Inside a vacuum chamber, heater current of 31 A at 48 V passes from a feedthrough's 4 mm pin to a 4 mm nickel rod that meets it end to end. Design the connector; there are two side by side in each machine, 20 a year. With the joint between the ends as z = 0 and the common axis vertical, 18 mm of pin is bare below it and 20 mm of rod is straight above it. The neighbouring pin's axis is 12 mm away and at the other polarity. Tools reach the joint only from one side, square to the line between the pins. The place is hot from a heater above. Nothing may give off vapour or trap air, and the rod must come off again for service.

Brass, the usual terminal metal, gives off zinc when hot in vacuum. I use nickel 200, the rod's own metal, so joint and rod expand alike.

The clamp is a plain barrel, 10 mm across and 20 mm long. That leaves 2 mm to its neighbour and covers 10 mm of each conductor, within the bare lengths. A 4.1 mm bore runs through.

Two M3 cross holes, 5 mm either side of the middle, take one set screw for each conductor, so the rod can be freed without disturbing the pin. Both holes go right through; the open far end lets air out of the bore. The wall gives each screw about 3 mm of thread.

At a cross hole 48 mm² of metal is left against the rod's 12.6, so the barrel runs at 0.65 A/mm². Turning and cross-tapping make it from bar.

The part in CadQuery (millimetres):

```python
"""Pin clamp. Two conductors butt in its middle, each under a set screw"""

import cadquery as cq

ROD_D = 4

BARREL_D = 10
BARREL_L = 20
ROD_BORE = ROD_D + 0.1

half = BARREL_L / 2

screw_holes = (
    cq.Workplane("YZ", origin=(-BARREL_D, 0, 0))
    .pushPoints([(0, -half / 2), (0, half / 2)])
    .circle(3 / 2)
    .extrude(2 * BARREL_D)
)

result = (
    cq.Workplane("XY", origin=(0, 0, -half))
    .circle(BARREL_D / 2)
    .circle(ROD_BORE / 2)
    .extrude(BARREL_L)
    .cut(screw_holes)
)
```
